In a rail-hung robot a compression spring keeps the drive wheel pressed on its rail. The spring stands under a steel bracket. An M6 stud hangs down through its middle and ends in a nut. The part wanted sits between spring and nut.

- Spring: 24 mm outside, 17 mm inside, 55 mm long as fitted, pushing with 445 N.
- Its upper end rests in the bracket, on a flat face with an 8 mm hole for the stud.
- The nut is M6, 10 mm across flats.
- The spring may shorten by only 3 mm more. Then this part must stop the movement and carry 534 N straight into the bracket.
- If the spring breaks, the robot must still hang safely.
- Damp inside the body; no maintenance for years.
- 120 pieces a year.

Stop, guide and seat all lie on one axis, so one turned piece does all three. Stainless 303 stands the damp without plating.

The flange is 25 mm across and 3 mm thick, just wider than the spring. A spigot of 16.4 mm, 5 mm high, centres the spring's end with 0.3 mm a side, and a chamfer leads it in.

From there a tube of 11 mm runs up inside the spring. It ends 52 mm above the flange, 3 mm short of the bracket, and that difference is the permitted movement. At 11 mm it clears the coils by 3 mm, yet cannot enter the 8 mm hole.

When it closes, at most 534 N press on the ring between 11 and 8 mm, 45 mm², which is 12 MPa. The same tube catches the bracket if the spring breaks, after the same 3 mm. A 6.6 mm bore passes the stud.

CAD program (CadQuery, mm):

```python
"""Spring seat. Its tube stops the spring's shortening, and would carry the robot if the spring broke."""

import cadquery as cq

CLEAR = {2: 2.4, 3: 3.4, 4: 4.5, 5: 5.5, 6: 6.6, 10: 11}  # ISO 273 clearance holes
EDGE = 0.5  # lead-in chamfers
SPRING_FITTED = 55
SEAT_D, SEAT_T, SEAT_SPIGOT_D, SEAT_SPIGOT_L, SEAT_TUBE_D = 25, 3, 16.4, 5, 11
RELEASE_LIFT = 3

top = SPRING_FITTED - RELEASE_LIFT
seat = (
    cq.Workplane("XY", origin=(0, 0, -SEAT_T))
    .circle(SEAT_D / 2)
    .extrude(SEAT_T)
    .faces(">Z")
    .workplane()
    .circle(SEAT_SPIGOT_D / 2)
    .extrude(SEAT_SPIGOT_L)
    .faces(">Z")
    .edges()
    .chamfer(EDGE)
    .faces(">Z")
    .workplane()
    .circle(SEAT_TUBE_D / 2)
    .extrude(top - SEAT_SPIGOT_L)
    .faces(">Z")
    .workplane()
    .hole(CLEAR[6])
)

result = seat
```
